- A dust cover with a grease point, over the end of a knife shaft's bearing.
- Datum: the shaft's axis, seen from outside, with angles counted anticlockwise from level.
- It lies on a milled seat with a 30 mm hole in the middle. The seat stops at a sloping wall: a straight edge 16 mm from the axis, whose normal points to 115°. Elsewhere there is at least 30 mm of room.
- Two M4 threads on a 42 mm circle, at 14° and 254°.
- Takes an M6 lubricator on the axis.
- The shaft ends 9.5 mm below the seat, so nothing pushes on the cover.
- Paper dust and solvent vapour. 20 a year.

With no load and a flat seat, this can be a plain plate, cut by laser from 6 mm S235. The thickness gives the lubricator's thread its full 4.5 mm and lets the M4 heads sink flush.

A 56 mm disc would run into the wall, so it is cut straight at 15.5 mm from the axis. That clears the wall by 0.5 mm and still covers the edge of the 30 mm hole by 0.5 mm. The cover is thin there, but it only keeps dust out.

A third screw at equal spacing would fall at 134°, about 20 mm out toward the wall and off the plate. Two are enough for a cover that carries nothing.

CAD program (CadQuery, mm):

```python
"""Knife cap."""

import math

import cadquery as cq


def polar(radius, angle):
    a = math.radians(angle)
    return (radius * math.cos(a), radius * math.sin(a))


CLEARANCE = {3: 3.4, 4: 4.5, 5: 5.5, 6: 6.6, 8: 9, 10: 11, 12: 13.5, 14: 15.5}
BEAM_SLOPE = 25
KNIFE_CAP_FLAT = 15.5
CAP_T = 6
CAP_D = 56
CAP_PCD = 42
KNIFE_SCREWS = (14, 254)


def countersunk(work, d):
    """For an ISO 10642 screw."""
    return work.cskHole(CLEARANCE[d], 2.24 * d, 90)


def tube(d, inside, length):
    return cq.Workplane("XY").circle(d / 2).circle(inside / 2).extrude(length)


beyond_flat = (
    cq.Workplane("XY")
    .box(2 * CAP_D, CAP_D, CAP_T, centered=(True, False, False))
    .translate((0, KNIFE_CAP_FLAT, 0))
    .rotate((0, 0, 0), (0, 0, 1), BEAM_SLOPE)
)

cap = tube(CAP_D, 6, CAP_T).cut(beyond_flat)
cap = countersunk(
    cap.faces(">Z")
    .workplane(origin=(0, 0, CAP_T))
    .pushPoints([polar(CAP_PCD / 2, a) for a in KNIFE_SCREWS]),
    4,
)

result = cap
```
